This is the last pinion before a servo's output, and the most heavily loaded. Datum: the top face of the gear on which it rests, z up.

1. It turns freely on a fixed, hardened 2 mm pin.
2. Output gear: 33 hardened steel teeth, module 0.5, 20°, shift +0.15; centres 11 mm; teeth from z 0 to 4.1. Reduction 3.3 : 1.
3. It carries a steel wheel, bore 4.00 mm and 2 mm thick, which overlaps the output gear and must stay clear above it. The wheel's own driver has its teeth from z 4.2 to 6.6.
4. A bush face limits the unit at z 6.8.
5. Torque: 0.49 N m at stall, in both directions; 207 rpm at most; greased.
6. Yearly need: 100,000.

A 3.3 : 1 reduction onto 33 teeth means 10 here. The shift of +0.4 keeps their roots thick and, with the output gear's +0.15, fills the 11 mm centres.

At stall a tooth carries 0.49 / 0.0025 = 196 N over 4 mm of face: about 330 MPa at the root and 1,600 MPa of contact pressure. The pinion is therefore case-hardening steel 16MnCr5, turned, hobbed and hardened to 58 HRC.

The teeth are 4.6 mm long and start at z 0.1. Their end is the shoulder for the wheel, nominally 0.6 mm above the output gear. The spigot beyond is 2 mm long and ground to 4.03 mm, a 0.03 mm press that needs no key. It just fits inside the 4.15 mm root circle, so the hob runs clear of it.

The bore is 2.03 mm. Pressing on the wheel closes it slightly, so it is lapped to size afterwards.

The part in build123d (millimetres):

```python
"""Third pinion, drawn upside down: z = 0 is the spigot's free end, which sits at z 6.7 in the brief."""

from math import acos, cos, hypot, pi, radians, sin, sqrt, tan
from typing import NamedTuple
from build123d import *

class Teeth(NamedTuple):
    module: float
    count: int
    shift: float
    topping: float = 0
    thinning: float = 0.03  # this gear's share of the backlash
    root_fillet: float = 0  # of moulded teeth; hobbed ones take theirs from the hob

    @property
    def tip_d(self):
        return self.module * (self.count + 2 * (1 + self.shift - self.topping))

    @property
    def root_d(self):
        return self.module * (self.count - 2.5 + 2 * self.shift)


PRESSURE_ANGLE, SHIFT, TOPPING = 20, 0.4, 0.1
THIRD_PINION = Teeth(0.5, 10, SHIFT, TOPPING, 0.025)
RUNNING_BORE = 2.03
THIRD_SPIGOT_D, THIRD_PRESS, THIRD_WHEEL_FACE, THIRD_PINION_FACE = 4, 0.03, 2, 4.6
STANDING = (Align.CENTER, Align.CENTER, Align.MIN)


def level(z):
    return Plane.XY.offset(z)


def tooth_outline(teeth):
    """Involute teeth, the first one centred on +X."""
    angle = radians(PRESSURE_ANGLE)
    base_r, root_r, tip_r = teeth.module * teeth.count / 2 * cos(angle), teeth.root_d / 2, teeth.tip_d / 2
    half_at_base = (pi / 2 + 2 * teeth.shift * tan(angle) - teeth.thinning / teeth.module) / teeth.count + tan(angle) - angle

    def polar(r, a):
        return r * cos(a), r * sin(a)

    def half(r):
        roll = acos(min(1, base_r / r))
        return half_at_base - tan(roll) + roll

    start_r, foot, pitch = max(base_r, root_r), half(root_r), 2 * pi / teeth.count
    if teeth.root_fillet:  # tangent to the flank and to the root circle
        centre_r = root_r + teeth.root_fillet
        start_r = hypot(base_r, sqrt(centre_r ** 2 - base_r ** 2) - teeth.root_fillet)
        foot = half(centre_r) + teeth.root_fillet / base_r
    radii = [start_r + (tip_r - start_r) * (k / 4) ** 1.5 for k in range(5)]
    with BuildLine() as tooth:
        for side in (-1, 1):
            Spline([polar(r, side * half(r)) for r in radii])
            ends = polar(root_r, side * foot), polar(start_r, side * half(start_r))
            if teeth.root_fillet:
                RadiusArc(*ends, -side * teeth.root_fillet)
            elif start_r > root_r:
                Line(*ends)
        ThreePointArc(polar(tip_r, -half(tip_r)), polar(tip_r, 0), polar(tip_r, half(tip_r)))
        ThreePointArc(polar(root_r, foot), polar(root_r, pitch / 2), polar(root_r, pitch - foot))
    return Face(Wire([edge.rotate(Axis.Z, 360 * k / teeth.count) for k in range(teeth.count) for edge in tooth.edges()]))


teeth = THIRD_PINION
face = THIRD_PINION_FACE
spigot_d = THIRD_SPIGOT_D
spigot_l = THIRD_WHEEL_FACE
press = THIRD_PRESS

with BuildPart() as part:
    Cylinder((spigot_d + press) / 2, spigot_l, align=STANDING)
    with BuildSketch(level(spigot_l)):
        add(tooth_outline(teeth))
    extrude(amount=face)
    Hole(RUNNING_BORE / 2)

result = part.part
```
